The right cheek of a robot's grey head gets a coloured panel, which carries the owner's livery and can be changed.

- Datum: the lowest of three rubber sockets in the cheek. The second is 50 ahead and 60 above, the third 145 behind and 67 above.
- Each socket takes a 4 mm peg, up to 6.8 deep, and grips it. All three point straight out to the side.
- The cheek leans inward by 3.5 degrees. In plan it curves gently at the front, runs straight, then turns in at the rear with about 115 mm radius.
- It should follow the cheek closely, and stand out by no more than 4 mm.
- No screws to be seen. Wiped down with detergent.
- 400 a year.

The panel carries nothing but its colour, so it can be thin: 2 mm of ABS, coloured right through, so that scratches don't show grey. Injection moulding gives it the cheek's own curve and forms the pegs in the same shot.

Its inner face follows the cheek at 0.2 mm, so it stands out by 2.2 in all. The outline is about 270 long and 99 high, with rounded corners and a lower edge that sweeps up toward the rear.

Three pegs, 4 mm across and 6.5 long, go into the sockets. They spread over 195 by 67 mm, which keeps the panel from rocking. All are parallel to the sideways pull, though the skin is curved. So the panel pushes on and pulls off in one line, and the mould opens along that same line without slides.

Solid pegs would be twice as thick as the 2 mm wall, and would leave sink marks in the coloured face. So each peg has a 2 mm bore from its tip to the panel's inner face, which leaves about 1 mm of wall round it. Pegs and bores have half a degree of draft, to come out of the mould freely. The pegs taper from about 4.1 mm at the root to just under 4 at the tip, so they are 4 mm where the rubber grips them.

The model, in CadQuery:

```python
"""Cheek panel right, drawn in its place on the robot, which drives toward -y and has its right side at -x.

x = 0 is the robot's middle, y = 0 its drive axle and z = 0 the floor. The brief's datum, the lowest socket, lies at about (-246, -120, 835).
"""

import math
import cadquery as cq

NOSE_Y = -451
PLAN_FRONT = [(325, 16), (215, 56), (495, 89)]  # arcs: radius, heading at the end
PLAN_STRAIGHT = 118
PLAN_CORNER = (163, 169)  # a last arc closes the tail
CHEEK_LINE = [(38, 720), (51, 931)]
PANEL = [(686, 914, 5), (380, 915, 14), (403, 817, 12), (550, 816, 14), (615, 889, 6), (668, 889, 6)]
PANEL_T = 2
PANEL_PEGS, PEG = [(-170, 895), (25, 902), (-120, 835)], (4, 6.5)  # y, z; diameter, length
PEG_BORE, PEG_DRAFT = 2, 0.5  # the bore leaves a thin wall, against sink marks; degrees


def sin(degrees):
    return math.sin(math.radians(degrees))


def cos(degrees):
    return math.cos(math.radians(degrees))


def outward(heading):
    return cq.Vector(sin(heading), -cos(heading), 0)


def plan_runs():
    """The left half of the plan as runs: s, point and heading at the start, length, radius (0: straight)."""
    runs, s, at, heading = [], 0, cq.Vector(0, NOSE_Y, 0), 0
    for radius, end in [*PLAN_FRONT, (0, PLAN_FRONT[-1][1]), PLAN_CORNER, (None, 180)]:
        radius = at.x / sin(heading) if radius is None else radius
        length = radius * math.radians(end - heading) if radius else PLAN_STRAIGHT
        runs.append((s, at, heading, length, radius))
        at = at + ((outward(end) - outward(heading)) * radius if radius else outward(heading + 90) * length)
        s, heading = s + length, end
    return runs


PLAN_RUNS = plan_runs()
TAIL_S = PLAN_RUNS[-1][0] + PLAN_RUNS[-1][3]


def plan(s):
    """Point and heading of the plan at s."""
    s = (s + TAIL_S) % (2 * TAIL_S) - TAIL_S
    start, at, heading, _, radius = [run for run in PLAN_RUNS if run[0] <= abs(s)][-1]
    way = abs(s) - start
    end = heading + (math.degrees(way / radius) if radius else 0)
    at = at + ((outward(end) - outward(heading)) * radius if radius else outward(heading + 90) * way)
    return (at, end) if s >= 0 else (cq.Vector(-at.x, at.y, 0), -end)


def on_plan(s, inset):
    at, heading = plan(s)
    at = at - outward(heading) * inset
    return at.x, at.y


def inset_at(line, z):
    """The inset at height z of a wall that leans along a line of two (inset, z)."""
    (a, low), (b, high) = line
    return a + (b - a) * (z - low) / (high - low)


def plan_wire(inset, z):
    marks = [run[0] for run in PLAN_RUNS[1:]]
    marks = [-s for s in marks[::-1]] + marks + [2 * TAIL_S - marks[-1]]
    wire = cq.Workplane("XY", origin=(0, 0, z)).moveTo(*on_plan(marks[0], inset))
    for a, b in zip(marks, marks[1:]):
        if plan(a + 1)[1] == plan(b - 1)[1]:
            wire = wire.lineTo(*on_plan(b, inset))
        else:
            wire = wire.threePointArc(on_plan((a + b) / 2, inset), on_plan(b, inset))
    return wire.close().val()


def hull(profile):
    """A solid through the plan at each (inset, z) of a rising profile."""
    return cq.Workplane(obj=cq.Solid.makeLoft([plan_wire(inset, z) for inset, z in profile], True))


def leaning(line, low, high, more=0):
    """The profile of a leaning wall between two heights."""
    return [(inset_at(line, z) + more, z) for z in (low, high)]


def prism(corners, start, end):
    """A solid from corners (y, z, radius), between two x."""
    body = (
        cq.Workplane("YZ", origin=(start, 0, 0))
        .polyline([(y, z) for y, z, _ in corners])
        .close()
        .extrude(end - start)
    )
    for y, z, radius in corners:
        body = body.edges(cq.selectors.NearestToPointSelector(((start + end) / 2, y, z))).fillet(radius)
    return body


def peg(place, way, diameter, start, end, draft):
    """A round peg along a way from a place; it narrows from start to end."""
    length = abs(end - start)
    tip = diameter / 2 - length * math.tan(math.radians(draft))
    return cq.Solid.makeCone(diameter / 2, tip, length, place + way * start, way * (end - start))


def panel_pegs(side):
    """Where a cheek panel's pegs enter the head."""
    skin = hull(leaning(CHEEK_LINE, 780, 940)).val()
    places = []
    for y, z in PANEL_PEGS:
        inside = cq.Edge.makeLine(cq.Vector(0, y, z), cq.Vector(400, y, z)).intersect(skin)
        places.append(cq.Vector(side * max(v.X for v in inside.Vertices()), y, z))
    return places


def cheek_panel(side):
    outline = [(on_plan(s, inset_at(CHEEK_LINE, z))[1], z, r) for s, z, r in PANEL]
    body = hull(leaning(CHEEK_LINE, 780, 940, -PANEL_T - 0.2)).intersect(prism(outline, side * 190, side * 300))
    room = hull(leaning(CHEEK_LINE, 770, 950, -0.2))
    # The pegs have their nominal diameter where the rubber grips them, and their bores end at the panel's inner face
    way = cq.Vector(side, 0, 0)
    for p in panel_pegs(side):
        bore = peg(p, way, PEG_BORE, -PEG[1] - 0.5, 2, PEG_DRAFT)
        room = room.cut(cq.Workplane(obj=peg(p, way, PEG[0] + 0.1, 1.5, -PEG[1], PEG_DRAFT)).cut(bore))
    return body.cut(room)


result = cheek_panel(-1)
```
